- Joins a flag to its staff, so that a torn flag can be changed at the roadside.
- The staff is a 10 mm tube. The sleeve slides on from its free end.
- The flag is 260 long beside the staff and 0.5 thick. Its sewn edge starts 16 from the staff's axis.
- A nylon tie, 2.5 × 1, passes through a 3 mm hole in the staff, 15 from the sleeve's wrist end, and has to hold the sleeve against sliding and turning.
- It flaps 30 times a minute, in rain, sun and wind, with up to 20 N on the cloth.
- 1,200 a year.

One band of 0.5 mm polyester cloth, folded round the staff, makes the pocket. It is cut with sealed edges, so it needs no hem, and pressed round a former so that it holds its shape for stitching.

The fold lies 3 clear behind the staff. That slack lets a wet sleeve still slide on and off.

In front of the staff the two sides close to lips 12 wide, from 16 to 28 off the axis, with 0.5 between them for the flag. That is room for two rows of stitches, and the cloth is held from both faces, so wind doesn't peel one seam open.

The pocket runs the flag's full 260, to spread the pull. A 3 mm hole through both sides, 15 from the wrist end and in line with the staff's axis, takes the tie. Pull off the staff's end cap and cut the tie, and the flag slides off.

The model, in FreeCAD:

```python
"""Flag sleeve. A band folded round the staff. Two rows of stitches join both its lips to the flag between them."""

import math

import FreeCAD as App
import Part
from FreeCAD import Vector

STAFF_D = 10
FLAG_L, FLAG_T, FLAG_SEAM = 260, 0.5, (16, 28)  # along the staff, cloth, and where the stitched seam lies from the staff's axis
POCKET_SLACK, POCKET_BEND = 3, 4  # the flag's sleeve slides loosely over the staff
FLAG_TIE_HOLE = 3
FLAG_TIE_AT = 15
Z = Vector(0, 0, 1)


def folded(path, t, r):
    """The section of a bent sheet: path runs along one face, the cloth lies to its left, r is the inside radius."""
    points = [Vector(x, y, 0) for x, y in path]
    ways = [(b - a).normalize() for a, b in zip(points, points[1:])]
    lefts = [Z.cross(w) for w in ways]
    other = [p + (a + b) * (t / (1 + a.dot(b))) for p, a, b in zip(points, lefts[:1] + lefts, lefts + lefts[-1:])]
    near, far = [0], [0]  # bend radii along the path and along the other face, sharp at the ends
    for a, b in zip(ways, ways[1:]):
        left_turn = a.cross(b).z > 0
        near.append(r + t if left_turn else r)
        far.append(r if left_turn else r + t)
    corners = points + other[::-1]
    radii = near + [0] + [0] + far[::-1]

    arcs, starts, ends = [], [], []
    for k, (p, radius) in enumerate(zip(corners, radii)):
        a = (p - corners[k - 1]).normalize()
        b = (corners[(k + 1) % len(corners)] - p).normalize()
        if radius == 0:
            starts.append(p)
            ends.append(p)
            arcs.append(None)
            continue
        turn = a.getAngle(b) / 2
        start = p - a * (radius * math.tan(turn))
        end = p + b * (radius * math.tan(turn))
        middle = p + (b - a).normalize() * (radius / math.cos(turn) - radius)
        starts.append(start)
        ends.append(end)
        arcs.append(Part.Arc(start, middle, end).toShape())

    edges = []
    for k, arc in enumerate(arcs):
        edges.append(Part.LineSegment(ends[k - 1], starts[k]).toShape())
        if arc is not None:
            edges.append(arc)
    return Part.Face(Part.Wire(edges))


r, lip = STAFF_D / 2, FLAG_T / 2
half = [(FLAG_SEAM[1], lip), (FLAG_SEAM[0], lip), (r, r), (-r - POCKET_SLACK, r)]
section = folded([(x, -y) for x, y in half] + half[::-1], FLAG_T, POCKET_BEND)
sleeve = section.extrude(Vector(0, 0, FLAG_L))
tie_hole = Part.makeCylinder(FLAG_TIE_HOLE / 2, 4 * STAFF_D, Vector(0, -2 * STAFF_D, FLAG_TIE_AT), Vector(0, 1, 0))

result = sleeve.cut(tie_hole)
Part.show(result)
```
